Two of these beams lie along the stand of a measuring machine and take the weight of its granite table through screws. Positions are from the beam's middle.

- Two 80 mm square legs are welded underneath, centred at ±670 mm.
- Two 80 mm square ties are welded to its inner side at ±480 mm.
- M20 levelling screws stand in threaded plates welded on top, at ±480 mm and, on one beam only, also at 0. Their ends reach up to 25 mm below the top face.
- Worst load on one beam: 15 kN at the middle. On the other: 11 kN at one of the outer screws.
- The table rests on three points, so some sag is allowed, but nothing may yield.
- Indoor use, painted after welding. 300 a year.

The load case is a beam on two legs: 15,000 N × 1,340 mm / 4 = 5.0 kN m. Square tube of 80 × 80 × 6 mm in S235 matches the legs and ties, and it needs only sawing and drilling.

Three 22 mm holes let the M20 screws hang into the tube with 1 mm of room all round. They go through the top wall only, so the lower wall stays whole. The middle hole is also where the bending peaks. There the section modulus falls to about 31,000 mm³, which gives 160 MPa against a yield of 235 MPa. That ignores the help of the welded plate.

The rail is 1,460 mm long. It stands 20 mm past each leg's outer face, which leaves a land for the weld on that side.

The part in CadQuery (millimetres):

```python
"""Stand rail."""

import cadquery as cq

TABLE_L = 1720
TUBE, TUBE_WALL, TUBE_R = 80, 6, 9
STAND_Y = (190, 1530)
TIE_Y = (380, 1340)  # 22% in from the granite's ends
STAND_RAIL_L = STAND_Y[1] - STAND_Y[0] + TUBE + 40
STAND_RAIL_HOLES = [(0, y - TABLE_L / 2) for y in (*TIE_Y, TABLE_L / 2)]


def bar(width, radius):
    """A square bar along Y with rounded corners."""
    return cq.Workplane("XY").box(width, STAND_RAIL_L, width).edges("|Y").fillet(radius)


result = (
    bar(TUBE, TUBE_R)
    .cut(bar(TUBE - 2 * TUBE_WALL, TUBE_R - TUBE_WALL))
    .faces(">Z")
    .workplane(origin=(0, 0, TUBE / 2))
    .pushPoints(STAND_RAIL_HOLES)
    .hole(22, TUBE_WALL + 0.5)
)
```
